An idler gear on the side of a robot's wrist needs an axle. The datum is the wrist's machined outer face, which has a reamed 12 mm hole, 40 mm deep. Outward from it come a bronze washer up to 5.9 mm, with a bore of 15.1, and the gear from 6 to 22 mm, with a drawn-cup needle bearing in it that runs directly on a 15 mm shaft. A cover's inside lies at 26 mm. The gear turns at up to 2,200 rpm in oil and loads the axle sideways with 1.6 kN, 14 mm from the face. It must not wander off its axle. 120 a year.

Needles roll on the pin itself, so it needs a hard, ground surface over a tough core: 16MnCr5, turned, case-hardened and ground.

The shank is 12.04 mm in the 12 mm hole, a press fit, and goes 36 mm deep. Its first 2 mm are 11.96, so that it starts straight. At the face it steps up to the 15 mm journal, and that shoulder stops it at the right depth. The weakest section is the 12 mm root: 1,630 N × 14 mm = 22.8 N m, which gives about 134 MPa.

The journal ends at 22.2 mm under a head of 26 mm, which keeps the gear on with 0.3 mm of end play. The head is 2.8 mm thick and stops 1 mm short of the cover.

The model, in build123d:

```python
"""Idler pin, along z. The wrist's outer face lies at z = 98, and +z points outward, to the gear and the head."""

import math
from functools import cache
from typing import NamedTuple
from build123d import *

TIGHT = 0.04
RUNNING = 0.04
LEAD_ANGLE = 20
LEAD_SLOPE = math.tan(math.radians(LEAD_ANGLE))


class Turned(NamedTuple):
    """A turned shape along z from start: outside and bore as (diameter, z where it ends), every free edge chamfered. lead: the length of an O-ring's lead-in at its start."""
    start: float
    outside: tuple
    bore: tuple = ()
    edge: float = 0.5
    lead: float = 0

    @property
    def end(self):
        return self.outside[-1][1]

    def line(self, inner=False):
        steps, sign = (self.bore or ((0, self.end),), -1) if inner else (self.outside, 1)
        points, z = [], self.start
        for k, (d, to) in enumerate(steps):
            falls = [sign * (d - steps[j][0]) / 2 if 0 <= j < len(steps) else math.inf for j in (k - 1, k + 1)]
            a, b = (min(self.edge, fall / 2) if fall > 0.2 and d else 0 for fall in falls)
            points += [(d / 2 - sign * a, z), (d / 2, z + a)] if a else [(d / 2, z)]
            points += [(d / 2, to - b), (d / 2 - sign * b, to)] if b else [(d / 2, to)]
            z = to
        if self.lead and not inner:
            r = steps[0][0] / 2
            points[:2] = (r - self.lead * LEAD_SLOPE, self.start), (r, self.start + self.lead)
        return points

    def face(self):
        inner = self.line(True)
        while len(inner) > 2 and inner[0][0] == inner[1][0] == inner[2][0] == 0:
            inner.pop(1)
        return half_section(self.line() + inner[::-1])


def half_section(points):
    return Face(Wire.make_polygon([(r, 0, z) for r, z in points]))


def machine(*features):
    """Takes the features out of the piece that is being built."""
    for feature in features:
        add(feature.solids(), mode=Mode.SUBTRACT)


@cache
def make_turned(shape, *features):
    with BuildPart() as piece:
        revolve(shape.face(), Axis.Z)
        machine(*features)
    return piece.part


CHEEK_OUT = 98
PIN_SEAT = 12
IDLER_PIN = Turned(62, ((PIN_SEAT - RUNNING, 64), (PIN_SEAT + TIGHT, CHEEK_OUT), (15, 120.2), (26, 123)))

result = make_turned(IDLER_PIN)
```
